The top of a robot's chest has an opening through which a long driver reaches the front four of the eight screws that hold the chest down. Design the lid for it.

The opening is a slot with round ends, 106 x 50 mm. Around it the casting has a flat top, an oval of about 170 x 100 mm, into which a shallow seat can be milled to suit your lid. From the middle of the opening, M4 threads are possible at 63 mm to each side and 32.5 mm to front and back.

The lid must end flush with the flat, screws included, so that nothing catches and dust does not collect. It carries no load beyond a hand leaning on it. It comes off only for service. The chest is painted white and stands indoors. We build 300 a year.

A flat lid with nothing to carry can be laser-cut sheet. I use 3 mm aluminium 5052, painted like the chest. The thickness comes from the screws: an M4 countersunk head is 9 mm across and about 2.5 mm deep, so it sinks fully into 3 mm and still leaves a rim below.

The outline is a slot of 146 x 80 mm. It repeats the opening's shape and laps it by 20 mm at the ends and 15 mm at the sides, which leaves land for the four screws. It also stays inside the oval flat. Round ends let an end mill cut the seat without sharp corners. The seat is to be 3 mm deep and 0.5 mm larger all round, which leaves room for paint.

The model, in CadQuery:

```python
"""Top cap."""

import cadquery as cq

CLEARANCE = {2: 2.4, 2.5: 2.9, 3: 3.4, 4: 4.5, 5: 5.5, 6: 6.6, 8: 9}  # ISO 273, medium
COUNTERSINK = {4: 9}  # for ISO 10642
TOP_CAP = (146, 80)
TOP_CAP_SHEET = 3
TOP_CAP_SCREWS = [(-63, 0), (63, 0), (0, 32.5), (0, -32.5)]


result = (
    cq.Workplane("XY")
    .slot2D(*TOP_CAP)
    .extrude(TOP_CAP_SHEET)
    .faces(">Z")
    .workplane(origin=(0, 0, 0))
    .pushPoints(TOP_CAP_SCREWS)
    .cskHole(CLEARANCE[4], COUNTERSINK[4], 90)
)
```
